This block closes the driven end of a linear axis and holds its ball screw. Positions are from the screw's axis, depths outward from the frame's end face.

- Frame end: 90 × 40, from 21 below the axis; M4 threads, 11 deep, at ±38.5, heights −16.5 and +14.5. 3 mm pins stand 5 proud at ±15.5, −16.5, and on a separate cover at ±16, +15.
- Bearing: 26 outside, 16 wide, from depth 6.5; thrust 1,130 N either way. An M28 × 1 ring, 7.5 long, holds it from outside.
- Buffer: 26 outside, 17 bore, 4 mm of it held in the block; in a crash it pushes with 2.5 kN on average.
- Two strip guides, 16.3 × 36.9 × 14.7 deep, centred at ±27, −1.1, go in from the frame side.
- Belt drive: seats at depth 32.5, four M4 on 33 × 23, centred by a ring 32 across and 2.3 thick.
- 1,500 a year.

Bearing seat, ring thread and the 32 mm recess must share one axis. I mill the block from 6061-T6 bar in two set-ups and cut these three in one of them. The bearing bore is H7, within 0.04 of the dowel holes.

A web 2.5 mm thick separates buffer and bearing. The buffer stiffens as it is squeezed, so its force peaks well above the average. At three times the average it shears the web at 7,500 / (π × 25.4 × 2.5) = 38 MPa; 6061-T6 bears about 140 before it yields in shear.

Of each pair of pins, one gets a round hole and the other a slot, so small errors in pitch don't jam them. The corners are cut back to a depth of 25.5, where M4 × 35 screws reach 9.5 mm into the frame.

The outline is 89 × 39, half a millimetre inside the frame all round. The pockets for the strip guides are 37.2 high, which leaves walls of only 0.8 mm below and 1.0 above. They carry no load, but they are the block's weak spot in handling.

The part in CadQuery (millimetres):

```python
"""Drive block."""

import cadquery as cq

AXIS_Z = 21  # the screw above the base
TRACK_Y = 27  # strip guides from the centre plane
CORE = {2.5: 2.05, 3: 2.5, 4: 3.3}
CLEAR = {2.5: 2.9, 3: 3.4, 4: 4.5}  # ISO 273 medium
FINE = 1  # pitch of the fine threads
RUN_OUT = 1.5  # drilled below a tapped length
LEAD_IN = 0.3
SLIP = 0.02
FRAME_H = 40
GROOVE_SUNK = 3
GROOVE_H = 1.3
TUNNEL_Z = 3.5
END_SCREW_Y = 38.5
END_SCREW_Z = (4.5, 35.5)
DOWEL_D = 3
DOWEL_Y, DOWEL_Z = 15.5, 4.5
COVER_PIN_Y = 16
COVER_PIN_Z = 36
FIXED_BEARING = (10, 26, 16)  # a matched pair of size 7000
BLOCK_W, BLOCK_H = 89, 39
BLOCK_L, BLOCK_STEP, BLOCK_SEAT = 32.5, 30, 25.5
PAD_W = 46
NOTCH_Y, NOTCH_H, NOTCH_R = 33, 8, 4
RECESS_D = 32
FACE_HOLES, FACE_THREAD = (33, 23), 9
BUFFER_BORE = 17
BUFFER_SEAT_D = 25.4
BUFFER_IN = 4
BUFFER_LEAD_IN = 0.6
BEARING_AT = 6.5
BEARING_RING_M = 28
BLOCK_PIN_DEPTH, PIN_SLOT = 6.5, 0.6  # the second pin of a pair sits in a slot
STRIP_Z = FRAME_H - GROOVE_SUNK - GROOVE_H / 2
LOOP_Z = (STRIP_Z + TUNNEL_Z) / 2
POCKET_W, POCKET_H, POCKET_DEPTH, POCKET_R = 16.6, 37.2, 15, 2.2
SIDES = (1, -1)

END_SCREWS = [(s * END_SCREW_Y, z - AXIS_Z) for s in SIDES for z in END_SCREW_Z]
DOWELS = [(s * DOWEL_Y, DOWEL_Z - AXIS_Z) for s in SIDES]
COVER_PINS = [(s * COVER_PIN_Y, COVER_PIN_Z - AXIS_Z) for s in SIDES]
POCKETS = [(s * TRACK_Y, LOOP_Z - AXIS_Z) for s in SIDES]
ROUND_SEATS, SLOT_SEATS = zip(DOWELS, COVER_PINS)
BLOCK_MID = FRAME_H / 2 - AXIS_Z


def both_halves(half):
    """The outline whose right half is given from the bottom up."""
    return half + [(-a, b) for a, b in reversed(half)]


def end_block():
    """The block before the seats for bearing and belt drive are cut; the origin is on the screw's axis, in the face that meets the frame."""
    slope = BLOCK_L - BLOCK_STEP
    outline = both_halves([(BLOCK_W / 2, 0), (BLOCK_W / 2, BLOCK_STEP), (PAD_W / 2 + slope, BLOCK_STEP), (PAD_W / 2, BLOCK_L)])
    # seats of the screw heads
    notches = (
        cq.Workplane("XY", origin=(0, BLOCK_MID, BLOCK_SEAT))
        .rarray(BLOCK_W, BLOCK_H, 2, 2)
        .rect(BLOCK_W - 2 * NOTCH_Y, 2 * NOTCH_H)
        .extrude(BLOCK_L)
        .edges("|Z")
        .fillet(NOTCH_R)
    )
    # rooms for the strip guides
    pockets = (
        cq.Workplane("XY")
        .pushPoints(POCKETS)
        .rect(POCKET_W, POCKET_H)
        .extrude(POCKET_DEPTH)
        .edges("|Z")
        .fillet(POCKET_R)
    )
    pin_d = DOWEL_D + SLIP
    mouth_d = pin_d + 2 * LEAD_IN
    return (
        cq.Workplane("XZ", origin=(0, BLOCK_MID, 0))
        .polyline(outline)
        .close()
        .extrude(BLOCK_H / 2, both=True)
        .cut(notches)
        .cut(pockets)
        .copyWorkplane(cq.Workplane("XY"))
        .pushPoints(END_SCREWS)
        .circle(CLEAR[4] / 2)
        .cutBlind(BLOCK_SEAT)
        # the slots run along X
        .pushPoints(list(SLOT_SEATS))
        .slot2D(PIN_SLOT + pin_d, pin_d)
        .cutBlind(BLOCK_PIN_DEPTH)
        .pushPoints(list(SLOT_SEATS))
        .slot2D(PIN_SLOT + mouth_d, mouth_d)
        .cutBlind(LEAD_IN, taper=45)
        # seen from below, y is reversed
        .faces("<Z")
        .workplane(origin=(0, 0, 0))
        .pushPoints([(x, -y) for x, y in ROUND_SEATS])
        .cskHole(pin_d, mouth_d, 90, BLOCK_PIN_DEPTH)
    )


_, outer, width = FIXED_BEARING
bearing_top = BEARING_AT + width - FINE
ring_bottom = BEARING_AT + width + FINE

# buffer seat, bearing seat, ring thread and recess, from the bottom up
bore = (
    cq.Workplane("XZ")
    .polyline(
        [
            (0, 0),
            (BUFFER_SEAT_D / 2 + BUFFER_LEAD_IN, 0),
            (BUFFER_SEAT_D / 2, BUFFER_LEAD_IN),
            (BUFFER_SEAT_D / 2, BUFFER_IN),
            (BUFFER_BORE / 2, BUFFER_IN),
            (BUFFER_BORE / 2, BEARING_AT),
            (outer / 2, BEARING_AT),
            (outer / 2, bearing_top - LEAD_IN),
            (outer / 2 + LEAD_IN, bearing_top),
            ((BEARING_RING_M - FINE) / 2, bearing_top),
            ((BEARING_RING_M - FINE) / 2, ring_bottom),
            (BEARING_RING_M / 2, ring_bottom),
            (BEARING_RING_M / 2, BLOCK_STEP),
            (RECESS_D / 2, BLOCK_STEP),
            (RECESS_D / 2, BLOCK_L - LEAD_IN),
            (RECESS_D / 2 + LEAD_IN, BLOCK_L),
            (0, BLOCK_L),
        ]
    )
    .close()
    .revolve(360, (0, 0), (0, 1))
)

result = (
    end_block()
    .cut(bore)
    .faces(">Z")
    .workplane(origin=(0, 0, BLOCK_L))
    .rarray(*FACE_HOLES, 2, 2)
    .cboreHole(CORE[4], 4, FACE_THREAD, FACE_THREAD + RUN_OUT)
)
```
